- Housing of a hand valve that lowers a hydraulic ram. It must shut tight at 60 bar and, wide open at 50 bar, pass no more than 120 cm³/s.
- Datum: outer face of the copper washer (10 x 13.5 x 1) on the barrel's boss; distances outward.
- Boss: M10 x 1 through its 10 mm length, pressure behind it.
- Tank oil surrounds the body from 0 to 4.5. From there to 13.5 it passes a sleeve of 14.4 bore, which it must seal.
- Needle, when shut: 60 degree cone, 1.5 diameter at 0.2; M8 x 1 thread from 7.7 to 15.2; 9.95 land from 17.2 to 25.2 with a 7 x 2 O-ring in a 7 mm groove; 5 mm waist to 30.2; then 10.9 neck. A 12 mm collar begins at 37.2.
- The needle must stop after one turn and not come out.
- 3,000 a year; wet surroundings.

Everything that guides or seals the needle goes in one piece, so that seat, thread and seal bore are cut in one chucking and share an axis. It is turned from 17 mm hexagon bar in free-cutting steel; the hexagon is also the spanner's grip. Zinc plating keeps off rust.

The flow is limited by a 1.2 mm orifice in the threaded nose. At 50 bar, 1.13 mm² passes about 85 cm³/s. Behind it a 3 mm hole ends in the seat. The pressure there pushes the needle with only 42 N, easy by hand. A 2.5 mm cross hole, 3 mm out, leads the oil to the tank.

The 14 mm shank has an 11.2 mm groove for an O-ring in the sleeve. The needle's O-ring runs in a 10 mm bore, with a cone to 11 mm that leads it in.

Two 3 mm cross holes take pins that straddle the needle's waist. Its land meets them after 1 mm, one turn of the thread.

The part in CadQuery (millimetres):

```python
"""Valve body. Orifice, seat, thread and seal bore lie in this one piece; its origin is the shoulder that bears on the copper washer."""

from math import cos, radians, tan
import cadquery as cq

FINE = 1
TIP = tan(radians(31))
PIN_HOLE = 10
THIN_COPPER_T = 1
BODY_AF = 17
BODY_L = 33
SHANK_L = 14.5
BODY_THREAD, BODY_NOSE, FINE_RELIEF, SHANK_D, SHANK_GROOVE_D, SHANK_GROOVE_Z, GROOVE_W = 10, 10, 2, 14, 11.2, 7.5, 2.8
ORIFICE_D, ORIFICE_L = 1.2, 3  # passes about 85 cm³/s at 50 bar
SEAT_HOLE, SEAT_Z, OUTLET_D, OUTLET_Z, BODY_TAP_Z, SEAL_BORE_Z, MOUTH_D, MOUTH_Z = 3, 1.5, 2.5, 3, 5, 16, 11, 25.5
NEEDLE_THREAD = 8
NEEDLE_TIP_D = 1.5
NEEDLE_Z = SEAT_Z - (SEAT_HOLE - NEEDLE_TIP_D) / 2 / tan(radians(30))
WAIST_Z = 25
STOP_PIN_D = 3
STOP_PIN_X = 4.1
STOP_PINS = [(side * STOP_PIN_X, NEEDLE_Z + WAIST_Z + FINE + STOP_PIN_D / 2) for side in (-1, 1)]


def half_section(*points):
    """The outline that is revolved about z, from (diameter, z) points."""
    return cq.Workplane("XZ").polyline([(d / 2, z) for d, z in points]).close()


def root(d, pitch):
    """Diameter of a male thread's relief and lead-in."""
    return d - 1.5 * pitch


d, neck, start, groove = BODY_THREAD, root(BODY_THREAD, FINE), -THIN_COPPER_T - FINE_RELIEF, SHANK_GROOVE_Z + GROOVE_W
core, throat = NEEDLE_THREAD - FINE, ORIFICE_L - BODY_NOSE

shank = half_section((0, -BODY_NOSE), (neck, -BODY_NOSE), (d, (d - neck) / 2 - BODY_NOSE), (d, start), (neck, start), (neck, -THIN_COPPER_T),
                     (d, -THIN_COPPER_T), (d, 0), (SHANK_D, 0), (SHANK_D, SHANK_GROOVE_Z), (SHANK_GROOVE_D, SHANK_GROOVE_Z),
                     (SHANK_GROOVE_D, groove), (SHANK_D, groove), (SHANK_D, SHANK_L), (0, SHANK_L)).revolve(360, (0, 0, 0), (0, 1, 0))
bore = half_section((0, throat - SEAT_HOLE / 2 * TIP), (SEAT_HOLE, throat), (SEAT_HOLE, SEAT_Z), (core, SEAT_Z), (core, BODY_TAP_Z),
                    (NEEDLE_THREAD, BODY_TAP_Z), (NEEDLE_THREAD, SEAL_BORE_Z), (PIN_HOLE, SEAL_BORE_Z), (PIN_HOLE, MOUTH_Z - 1.5),
                    (MOUTH_D, MOUTH_Z), (MOUTH_D, BODY_L), (0, BODY_L)).revolve(360, (0, 0, 0), (0, 1, 0))
outlet = cq.Workplane("XZ").center(0, OUTLET_Z).circle(OUTLET_D / 2).extrude(BODY_AF, both=True)
stop_pins = cq.Workplane("XZ").pushPoints(STOP_PINS).circle(STOP_PIN_D / 2).extrude(BODY_AF, both=True)

result = (
    cq.Workplane("XY")
    .workplane(offset=SHANK_L)
    .polygon(6, BODY_AF / cos(radians(30)))
    .extrude(BODY_L - SHANK_L)
    .union(shank)
    .faces("<Z")
    .workplane()
    .hole(ORIFICE_D)
    .cut(bore)
    .cut(outlet)
    .cut(stop_pins)
)
```
